Design the inner sheet of a servo motor's divided stator core. The stack is 38 mm long and carries twelve coils that are wound beforehand and pushed on from outside.

Sizes from the motor's axis, in mm:
- Rotor: eight poles, 32.8 across, up to 5000 rpm. It must run free with a small gap.
- Coil formers: passage 6.2 wide at its narrowest, lying between radii 18.4 and 31.9. Twelve at 30° pitch, the first at 15°.
- Outer ring: fitted last. Its inner flats lie at radius 32, with notches 6.06 wide whose floors lie at 33.285. It is heated to slip over and must grip when cold.

The teeth must keep their pitch while the coils go on. We build 20,000 motors a year; count the sheets from your thickness.

Eight poles at 5000 rpm put 333 Hz through the iron, so it has to be thin silicon steel: M400-50A, 0.5 mm, 76 sheets a stack. That is 1.5 million a year, which is stamping work.

Twelve loose teeth would each need locating. I join them at the bore into one star, with bridges 0.5 mm thick. Bridges this thin saturate, so little flux leaks from tooth to tooth. The slot mouths above them are 2.6 mm wide.

The bore is 33.5 mm, a running gap of 0.35 mm. The teeth are 6 mm wide and parallel, so a coil former slides straight down to the shoe, whose back lies at radius 18.3. They end at 33.3, which gives 0.015 mm of grip at each notch floor once the ring has cooled. The tips have 0.5 mm corner radii.

The part in CadQuery (millimetres):

```python
"""Tooth lamination. Twelve teeth, tied at the bore by bridges so thin that they saturate."""

from math import cos, hypot, radians
import cadquery as cq

TEETH, FIRST_TOOTH = 12, 15
LAMINATION = 0.5
STATOR_BORE = 33.5
TOOTH_WIDE = 6
SHOE_AT = 18.3
TOOTH_END = 33.3
TOOTH_R = 0.5
BRIDGE, SLOT_OPENING = 0.5, 2.6

floor = STATOR_BORE / 2 + BRIDGE
shoe_corner = SHOE_AT / cos(radians(180 / TEETH))


def is_rounded(edge):
    """The corners of the tooth ends and of the slot floors."""
    center = edge.Center()
    distance = hypot(center.x, center.y)
    return distance > TOOTH_END or distance < SHOE_AT


# The shoes form a polygon with one flat under each tooth
lamination = cq.Workplane("XY").polygon(TEETH, 2 * shoe_corner).extrude(LAMINATION)

lamination = (
    lamination
    .polarArray((floor + TOOTH_END) / 2, FIRST_TOOTH, 360, TEETH)
    .rect(TOOTH_END - floor, TOOTH_WIDE)
    .extrude(LAMINATION)
)

# The mouth between two shoes, which ends on the bridge
lamination = (
    lamination
    .polarArray(shoe_corner, FIRST_TOOTH + 180 / TEETH, 360, TEETH)
    .rect(2 * (shoe_corner - floor), SLOT_OPENING)
    .extrude(LAMINATION, combine="cut")
)

lamination = lamination.edges("|Z").filter(is_rounded).fillet(TOOTH_R)
lamination = lamination.faces(">Z").workplane(origin=(0, 0, 0)).hole(STATOR_BORE)

result = lamination
```
